- Leads a signal cable out of the top of a motor's encoder cover, seals it, and holds it against pull, push and twist.
- Datum: the centre of the cable's hole, on the cover's level seat.
- Cover: 6 mm hole for the cable. Two holes for 2.2 mm tapping screws, 19 mm apart across the motor and 5 mm deep.
- Cable: 5.5 mm, leaving straight up. It carries a crimped hexagonal ring, 7.5 mm across flats and 2.5 mm long.
- Seal: a rubber ring 8 x 5 x 2.5 mm round the cable, to be squeezed to 2 mm against the cover.
- Room: 15 mm high, 36 mm across the motor, and 7.4 mm from the datum toward the rear edge.
- Wash-down, IP65; about 85 °C inside the cover.
- One per motor, 50,000 a year.

One moulding in PBT-GF30 does the sealing and the holding. It opens and shuts without slides, because every recess faces the foot or the top.

In the foot, a recess 2 mm deep takes the 2.5 mm seal. Above it lies a hexagonal pocket, 7.7 mm across flats, for the crimped ring. When the screws draw the block down, the ring presses the seal 0.5 mm. The pocket's flats stop twist, its roof stops pull, and the squeezed seal stops push.

The block is 26 x 12.5 mm, with the screws outside the seal. Their heads sit 3.6 mm up, so an 8 mm screw reaches 4.4 mm into the 5 mm hole. A slot cored on each side of the seal thins the thick middle.

A nozzle narrows from 11.8 to 7 mm at a height of 11.5 mm and guides the cable upward. At its tip the wall is only 0.6 mm. A straight pull goes into the pocket's roof and passes the tip by, but a cable pulled sideways leans on it, so the cable must be clamped to the machine where it keeps such pulls off the nozzle.

The model, in FreeCAD:

```python
"""Encoder outlet."""

from math import cos, radians, sin, sqrt, tan
import FreeCAD as App
import Part
from FreeCAD import Vector

DRAFT = 1
TAPPING_CLEAR = 2.5
MOULD_PLAY = 0.2
OUTLET_L = 12.5
OUTLET_W = 26
OUTLET_H = 6.5
OUTLET_SLOPE = 16
OUTLET_R = 1
OUTLET_DRAFT = 3
OUTLET_SCREW_SPAN, OUTLET_SEAT, OUTLET_COUNTERBORE, NOZZLE_D, NOZZLE_TOP_D, NOZZLE_H, NOZZLE_BLEND = 19, 3.6, 5, 11.8, 7, 11.5, 18
OUTLET_RECESS = 9.6
OUTLET_RECESS_L = 2
OUTLET_CORE_W, OUTLET_CORE_L, OUTLET_CORE_SPAN, CABLE_PLAY = 1.2, 8.5, 12.6, 0.3
CRIMP_L = 2.5
CRIMP_T = 1
SIGNAL_D = 5.5

Z_AXIS = Vector(0, 0, 1)


def line(start, end):
    return Part.LineSegment(start, end).toShape()


def arc(centre, radius, start, end):
    """An arc about Z, between two angles in degrees."""
    points = [
        centre + Vector(radius * cos(radians(a)), radius * sin(radians(a)), 0)
        for a in (start, (start + end) / 2, end)
    ]
    return Part.Arc(*points).toShape()


def rounded_rectangle(length, width, radius, z):
    x, y = length / 2, width / 2
    cx, cy = x - radius, y - radius
    return Part.Wire([
        line(Vector(-cx, -y, z), Vector(cx, -y, z)),
        arc(Vector(cx, -cy, z), radius, -90, 0),
        line(Vector(x, -cy, z), Vector(x, cy, z)),
        arc(Vector(cx, cy, z), radius, 0, 90),
        line(Vector(cx, y, z), Vector(-cx, y, z)),
        arc(Vector(-cx, cy, z), radius, 90, 180),
        line(Vector(-x, cy, z), Vector(-x, -cy, z)),
        arc(Vector(-cx, -cy, z), radius, 180, 270),
    ])


def slot(length, width, y, z):
    r = width / 2
    cx = length / 2 - r
    return Part.Wire([
        line(Vector(-cx, y - r, z), Vector(cx, y - r, z)),
        arc(Vector(cx, y, z), r, -90, 90),
        line(Vector(cx, y + r, z), Vector(-cx, y + r, z)),
        arc(Vector(-cx, y, z), r, 90, 270),
    ])


def crimp_hexagon(cable, play=0, inset=0, z=0):
    """A crimp ring's outline, with two flats square to X."""
    radius = ((cable + play) / 2 + CRIMP_T - inset) / cos(radians(30))
    corners = [
        Vector(radius * cos(radians(a)), radius * sin(radians(a)), z)
        for a in range(30, 390, 60)
    ]
    return Part.makePolygon(corners + corners[:1])


bore = (SIGNAL_D + CABLE_PLAY) / 2

inset = NOZZLE_H * tan(radians(OUTLET_DRAFT))
outlet = Part.makeLoft([
    rounded_rectangle(OUTLET_L, OUTLET_W, OUTLET_R, 0),
    rounded_rectangle(OUTLET_L - 2 * inset, OUTLET_W - 2 * inset, OUTLET_R - inset, NOZZLE_H),
], True, True)
slope = App.Placement(Vector(0, 0, OUTLET_H), App.Rotation(Vector(0, 1, 0), OUTLET_SLOPE))
above = Part.makeBox(2 * OUTLET_W, 2 * OUTLET_W, 2 * NOZZLE_H, Vector(-OUTLET_W, -OUTLET_W, 0))
outlet = outlet.cut(above.transformed(slope.toMatrix()))
top = max(outlet.Faces, key=lambda f: f.CenterOfMass.z)
outlet = outlet.makeFillet(OUTLET_R / 2, top.Edges)

# The nozzle sweeps up from the block into the lead
foot = Vector(NOZZLE_D / 2, 0, OUTLET_SEAT)
tip = Vector(NOZZLE_TOP_D / 2, 0, NOZZLE_H)
chord = tip - foot
sagitta = NOZZLE_BLEND - sqrt(NOZZLE_BLEND**2 - (chord.Length / 2) ** 2)
inward = Vector(-chord.z, 0, chord.x).normalize()
middle = (foot + tip) * 0.5 + inward * sagitta
flare = Part.Arc(foot, middle, tip).toShape()
profile = Part.Wire([
    flare,
    line(tip, Vector(0, 0, NOZZLE_H)),
    line(Vector(0, 0, NOZZLE_H), Vector(0, 0, OUTLET_SEAT)),
    line(Vector(0, 0, OUTLET_SEAT), foot),
])
nozzle = Part.Face(profile).revolve(Vector(0, 0, 0), Z_AXIS, 360)
outlet = outlet.fuse(nozzle).removeSplitter()
outlet = outlet.cut(Part.makeCone(bore + NOZZLE_H * tan(radians(DRAFT)), bore, NOZZLE_H))

for y in (-OUTLET_SCREW_SPAN / 2, OUTLET_SCREW_SPAN / 2):
    counterbore = Part.makeCone(
        OUTLET_COUNTERBORE / 2,
        OUTLET_COUNTERBORE / 2 + OUTLET_H * tan(radians(DRAFT)),
        OUTLET_H,
        Vector(0, y, OUTLET_SEAT),
    )
    outlet = outlet.cut(counterbore)
    outlet = outlet.cut(Part.makeCylinder(TAPPING_CLEAR / 2, NOZZLE_H + 1, Vector(0, y, -1)))

# The seal's recess, and a cored slot to each side of it
inset = OUTLET_RECESS_L * tan(radians(DRAFT))
outlet = outlet.cut(Part.makeCone(OUTLET_RECESS / 2, OUTLET_RECESS / 2 - inset, OUTLET_RECESS_L))
for y in (-OUTLET_CORE_SPAN / 2, OUTLET_CORE_SPAN / 2):
    core = Part.makeLoft([
        slot(OUTLET_CORE_L, OUTLET_CORE_W, y, 0),
        slot(OUTLET_CORE_L - 2 * inset, OUTLET_CORE_W - 2 * inset, y, OUTLET_RECESS_L),
    ], True, True)
    outlet = outlet.cut(core)

# The lead's crimp ring lies in a hexagon pocket and presses on the seal: it stops pull, push and twist
pocket = Part.makeLoft([
    crimp_hexagon(SIGNAL_D, MOULD_PLAY, 0, OUTLET_RECESS_L),
    crimp_hexagon(SIGNAL_D, MOULD_PLAY, CRIMP_L * tan(radians(DRAFT)), OUTLET_RECESS_L + CRIMP_L),
], True, True)
outlet = outlet.cut(pocket)

result = outlet.removeSplitter()
Part.show(result)
```
